- Holds two felt pads side by side under a drum's upper head, so that both touch it together.
- Pads: 20 mm across, 5 mm thick, glued on, centres 58 mm apart.
- Carried at its middle by the flat end of a spring strip 16 mm wide, on the side away from the pads. The strip has two 3.2 mm holes, 9 mm apart on a line square to the line of the pads.
- Nothing on the pad side may reach the head, 5 mm above the bar.
- Load: 3 N at each pad.
- Closed inside the drum, but the air is sometimes damp.
- 3,000 a year.

A flat plate does the whole job, so the bar is cut from 1 mm DC01 steel sheet and zinc-plated. It needs no bending, and a cutting program is cheaper than a press tool at 3,000 a year.

The ends are 20 mm discs that back the felts fully. Between them the bar is 10 mm wide. The two fixing holes would break out of that width, since their outer edges lie 6.1 mm from the centre line. The middle therefore swells to a third 20 mm disc, which leaves 3.9 mm of metal outside each hole. Fillets of 4 mm join discs and bar.

The narrow part beside the middle disc is loaded most: 3 N x 18 mm / 1.67 mm³ = 32 MPa, far below yield. Each end gives at most 0.14 mm, so the felts stay level. Low rivets, 1.8 mm high, stay 3.2 mm below the felts' faces.

The part in FreeCAD (millimetres):

```python
"""Crossbar."""

import FreeCAD as App
import Part
from FreeCAD import Vector

PAD_D = 20
PAD_PITCH = 58
CROSSBAR_W, CROSSBAR_T, RIVET_HOLE, RIVET_PITCH = 10, 1, 3.2, 9

pads = [
    Part.makeCylinder(PAD_D / 2, CROSSBAR_T, Vector(0, y, 0))
    for y in (-PAD_PITCH / 2, 0, PAD_PITCH / 2)
]

bar = Part.makeBox(
    CROSSBAR_W, PAD_PITCH, CROSSBAR_T, Vector(-CROSSBAR_W / 2, -PAD_PITCH / 2, 0)
)
bar = bar.multiFuse(pads).removeSplitter()

corners = [
    e
    for e in bar.Edges
    if abs(e.tangentAt(e.FirstParameter).z) > 0.99
    and abs(abs(e.CenterOfMass.x) - CROSSBAR_W / 2) < 0.01
]
bar = bar.makeFillet(4, corners)

for x in (-RIVET_PITCH / 2, RIVET_PITCH / 2):
    bar = bar.cut(Part.makeCylinder(RIVET_HOLE / 2, CROSSBAR_T + 2, Vector(x, 0, -1)))

result = bar
Part.show(result)
```
